The forearm of a teaching robot is a pair of links. The near one is driven. This one, on the far side, only has to hold the gripper's other side at the same distance from the elbow.

- Pivot centres: elbow to wrist, 80 mm.
- At both ends it turns on a steel shoulder 4 mm in diameter. The layer open to it is 3.2 mm deep at either end, with a screw's head on its outer side.
- Load: up to 10 N along its length, push or pull, when the gripper is pressed on an obstacle.
- It turns through up to 140 degrees at the elbow, slowly, indoors, with a touch of grease.
- Its weight hangs on a small servo, so every gram counts.
- 300 a year.

Only the distance between the holes matters here, and a laser holds that well. The layer of 3.2 mm suits 3 mm acrylic, which may measure up to 3.15 and still turn freely.

The link is a plain bar with round ends, 9 wide. Its holes are 4.2, so that the 4 mm shoulders run with 0.2 of play, and 2.4 mm of sheet is left on either side. The acrylic itself is the bearing: the movement is slow and the load small, and bushes would add weight and cost.

Pushed end to end, a thin link could buckle. With acrylic's stiffness of about 3,000 MPa, it would do so at π² x 3000 x (9 x 3³ / 12) / 80² = 94 N, nine times the load. In tension, 10 N on the 4.8 x 3 mm left beside a hole is 0.7 MPa. The link weighs just under 3 g.

The model, in FreeCAD:

```python
"""Far forearm."""

import FreeCAD as App
import Part
from FreeCAD import Vector

T = 3  # extruded acrylic sheet, 2.85 to 3.15
PLAY = 0.2  # of a hole on its shoulder, in diameter
JOURNAL_D = 4  # the shoulder of a pivot screw, on which its link runs
PIVOT_D = JOURNAL_D + PLAY
LINK_L = 80
FOREARM_W = 9


def holes(points, d):
    return [Part.makeCylinder(d / 2, T, Vector(x, y, 0)) for x, y in points]


def bar(length, w):
    r = w / 2
    outline = Part.Wire([
        Part.LineSegment(Vector(0, -r, 0), Vector(length, -r, 0)).toShape(),
        Part.Arc(Vector(length, -r, 0), Vector(length + r, 0, 0), Vector(length, r, 0)).toShape(),
        Part.LineSegment(Vector(length, r, 0), Vector(0, r, 0)).toShape(),
        Part.Arc(Vector(0, r, 0), Vector(-r, 0, 0), Vector(0, -r, 0)).toShape(),
    ])
    return Part.Face(outline).extrude(Vector(0, 0, T))


length = LINK_L
w = FOREARM_W
bore = PIVOT_D

link = bar(length, w).cut(holes([(0, 0), (length, 0)], bore))

result = link
Part.show(result)
```
